A vacuum gripper needs a part that spreads its four suction cups under a round body.
- The body's underside is Ø75. Four M4 screws on a 68 mm circle pass into it from below, two on the gripper's x axis and two on its y axis.
- The cups belong at x ±82, y ±55 mm. For smaller parts each must also have a place 22 mm nearer the centre.
- Each cup hangs on an M10 bolt, clamped between two round pieces of Ø42.
- One cup can pull with 83 N.
- Weight counts against the arm's payload.
- 100 a year, indoors.

All the mounting faces lie in one plane, so a flat cross is enough: 5 mm 5052-H32 aluminium, laser cut and painted.

Four arms 22 mm wide point from the centre to the cups, 98.7 mm out. Each has two 10.5 mm holes, at 98.7 and 76.7 mm, so a cup moves inward without other parts. Arm ends are rounded at the corners.

A cup's full pull of 83 N acts 61 mm outside the body's edge. That makes 5.1 N m at the arm's root, and a section of 22 × 5 mm sees 55 MPa. At the inner hole only 11.5 mm of width is left, but the lever is 22 mm there and the stress 38 MPa. Both are far below the alloy's yield of about 190. A Ø54 window saves weight in the middle, where the ring round it still holds the four body screws.

The part in CadQuery (millimetres):

```python
"""Spider. x and y are the gripper's axes; z = 0 is the arm's tool face, so the body's underside and this part's top lie at z = -132."""

import math
import cadquery as cq

CLEAR = {2.5: 2.9, 3: 3.4, 4: 4.5, 5: 5.5, 6: 6.6, 8: 9, 10: 11}
COUPLING_H = 14
PUMP_CASE_H = 96
MANIFOLD_H = 22
SPIDER_T = 5
MANIFOLD_SCREW_R = 34
SPIDER_WINDOW = 54
CUP_X = 82
CUP_Y = 55
CUP_R, CUP_ANGLE = math.hypot(CUP_X, CUP_Y), math.degrees(math.atan2(CUP_Y, CUP_X))
CUP_ANGLES = (CUP_ANGLE, 180 - CUP_ANGLE, 180 + CUP_ANGLE, -CUP_ANGLE)
MANIFOLD_Z = -COUPLING_H - PUMP_CASE_H
SPIDER_Z = MANIFOLD_Z - MANIFOLD_H


def polar(r, angle):
    return r * math.cos(math.radians(angle)), r * math.sin(math.radians(angle))


corners = []
for a in CUP_ANGLES:
    arm = [(38, -11), (CUP_R + 15, -11), (CUP_R + 15, 11), (38, 11)]
    corners += [polar(math.hypot(x, y), a + math.degrees(math.atan2(y, x))) for x, y in arm]
    corners.append(polar(43, 90 * round(a / 90 + 0.5)))

low = SPIDER_Z - SPIDER_T
cups = [polar(r, a) for a in CUP_ANGLES for r in (CUP_R, CUP_R - 22)]

spider = (
    cq.Workplane("XY", origin=(0, 0, low))
    .polyline(corners)
    .close()
    .extrude(SPIDER_T)
    # round the arm tips
    .edges("|Z")
    .filter(lambda e: math.hypot(e.Center().x, e.Center().y) > CUP_R)
    .fillet(10)
    .faces(">Z")
    .workplane(origin=(0, 0, SPIDER_Z))
    .hole(SPIDER_WINDOW)
    .polarArray(MANIFOLD_SCREW_R, 0, 360, 4)
    .hole(CLEAR[4])
    .pushPoints(cups)
    .hole(10.5)
)

result = spider
```
